For night work a robot carries two antennas on a mast behind its back. A bracket has to join the mast's foot to the robot's rear panel. Ten a year, fitted and removed daily.

Datum: robot's centre on the floor; y rear, z up, mm.
- Panel: upright face at y = 160, flat for x = ±48. M5 threads at x = ±32, z = 577 and 592.
- Coaxial sockets on the panel at z = 555, x = ±22, must stay free.
- Mast: 30 mm square profile, foot at z = 612, centred at y = 245. M8 thread in its core; angles on its left and right sides have M5 threads at x = ±31.
- Above z = 625 the robot's neck reaches back to y = 172.5.
- Load: kit of 4 kg. The robot tips at 45 to 50 N, by direction, on the antennas' top edge, z = 1385, so take 50 N.

The push decides it: 50 N at 1,385 mm makes 39.7 N m at the upper row of screws. I bend the bracket from one sheet, a shelf with a flange turned down. The flange may be 88 mm wide on the 96 mm flat. In 4 mm sheet, less two 5.5 mm holes, that row has 77 × 4²/6 = 205 mm³ and sees about 190 MPa. That is too near yield for soft aluminium sheet, but S355 steel keeps a factor of 1.8.

A sideways push twists the shelf by up to about 1 degree, so the antennas sway by some 14 mm. I accept that for slow shelf scanning.

The flange is 43 mm deep and ends at z = 569, above the sockets. The shelf runs back to y = 275, past the mast, and widens to 164 mm. One 9 mm hole takes the mast's core screw, and two of 5.5 mm take its angles, which keep it from turning.

The part in CadQuery (millimetres):

```python
"""Mast shelf."""

import cadquery as cq

MAST_Y = 245
MAST = 30
MAST_FOOT = 612
SHELF_T, SHELF_HALF, SHELF_BACK, SHELF_FLANGE = 4, 82, 275, (88, 43)
SHELF_SCREWS = [(x, z) for x in (-32, 32) for z in (577, 592)]
ANGLE_HOLE = 16
PANEL_Y = 160
CLEAR = {3: 3.4, 4: 4.5, 5: 5.5, 6: 6.6, 8: 9}
SIDES = (1, -1)


def bent(points, t, r, width):
    """A strip bent down at its front: the points run along its outer face, r is the inner radius."""
    (back, top), (front, _), (_, foot) = points
    return (
        cq.Workplane("YZ", origin=(-width / 2, 0, 0))
        .polyline([*points, (front + t, foot), (front + t, top - t), (back, top - t)])
        .close()
        .extrude(width)
        .edges(cq.selectors.NearestToPointSelector((0, front, top)))
        .fillet(r + t)
        .edges(cq.selectors.NearestToPointSelector((0, front + t, top - t)))
        .fillet(r)
    )


width, drop = SHELF_FLANGE
strip = bent([(SHELF_BACK, MAST_FOOT), (PANEL_Y, MAST_FOOT), (PANEL_Y, MAST_FOOT - drop)], SHELF_T, SHELF_T, width)

half = [(width / 2, PANEL_Y + 16), (SHELF_HALF, PANEL_Y + 38), (SHELF_HALF, MAST_Y + 10), (width / 2, SHELF_BACK)]
top = (
    cq.Workplane("XY", origin=(0, 0, MAST_FOOT))
    .polyline(half + [(-x, y) for x, y in half[::-1]])
    .close()
    .extrude(-SHELF_T)
    .edges("|Z and (>X or <X)")
    .fillet(6)
)

screws = (
    cq.Workplane("XZ", origin=(0, PANEL_Y, 0))
    .pushPoints(SHELF_SCREWS)
    .circle(CLEAR[5] / 2)
    .extrude(-SHELF_T)
)

result = (
    strip.union(top)
    .cut(screws)
    .faces(">Z")
    .workplane(origin=(0, MAST_Y, MAST_FOOT))
    .pushPoints([(0, 0)])
    .hole(CLEAR[8])
    .pushPoints([(i * (MAST / 2 + ANGLE_HOLE), 0) for i in SIDES])
    .hole(CLEAR[5])
)
```
